Under a quadcopter's electronics, an arm's inner clamp screw needs a nut that nobody can reach. It must stay put and in line while the arm is off.

- It lies on a plate 2 mm thick
- The arm screw, M3, comes up through a 4.7 mm hole; its tip ends 5 mm above the plate
- A stack screw, M3, comes up through a 4.4 mm hole 7.42 mm away, its head sunk in the plate's underside. It stays in when the arm is removed, and carries the circuit boards further up
- A standoff's foot stands 6.2 mm from the stack screw's axis
- Arm screw: about 1,700 N of clamping, with up to 530 N from a crash
- Every millimetre of height is lost to the boards
- Damp air; 3,200 a year

The stack screw never leaves during an arm change, so it can hold the arm screw's nut as well. One small bar with two M3 threads 7.42 mm apart does this, 13.1 mm long, 5.7 mm wide and 3.3 mm high.

One screw alone would let the bar swing as it is tightened. A pilot 4.6 mm across therefore stands in the plate's 4.7 mm hole round the arm screw and fixes the bar's direction. It is 1.6 mm high, so it ends short of the plate's underside and never touches the arm. It also lengthens the loaded thread from 3.3 to 4.9 mm, each less the 0.3 mm lead-in, without taking height from the boards.

I mill it in 7075-T6 aluminium, whose threads suit the clamp load, and anodise it. Outline, pilot and threads are cut from below in one set-up, and a second faces off the carrier. Lead-ins at the lower mouths help the screws start.

The model, in CadQuery:

```python
"""Nut bar. The nut of an inner arm screw, at -x, and of a stack screw, which keeps it in place while the arm is out."""

import cadquery as cq

M3 = 3
M3_MOUTH = 3.6
PILOT_D, PILOT_H, PILOT_CHAMFER = 4.6, 1.6, 0.3
SMALL_STACK, STACK = 20, 30.5  # the standard 20 x 20 and 30.5 x 30.5 board patterns
INNER_SCREW = cq.Vector(SMALL_STACK / 2, SMALL_STACK / 2)
STACK_SCREW = cq.Vector(STACK / 2, STACK / 2)
NUT_PITCH = (STACK_SCREW - INNER_SCREW).Length
NUT_W, NUT_H, NUT_R = 5.7, 3.3, 2.2


def pilot():
    """A nut's pilot, down from z = 0."""
    return cq.Workplane("XY").circle(PILOT_D / 2).extrude(-PILOT_H).faces("<Z").edges().chamfer(PILOT_CHAMFER)


bar = (
    cq.Workplane("XY")
    .rect(NUT_PITCH + NUT_W, NUT_W)
    .extrude(NUT_H)
    .edges("|Z")
    .fillet(NUT_R)
    .union(pilot().translate((-NUT_PITCH / 2, 0, 0)))
)
bar = bar.faces("<Z").workplane(origin=(-NUT_PITCH / 2, 0, 0)).cskHole(M3, M3_MOUTH, 90)
bar = bar.faces("<Z").workplane(offset=-PILOT_H, origin=(NUT_PITCH / 2, 0, 0)).cskHole(M3, M3_MOUTH, 90)

result = bar
```
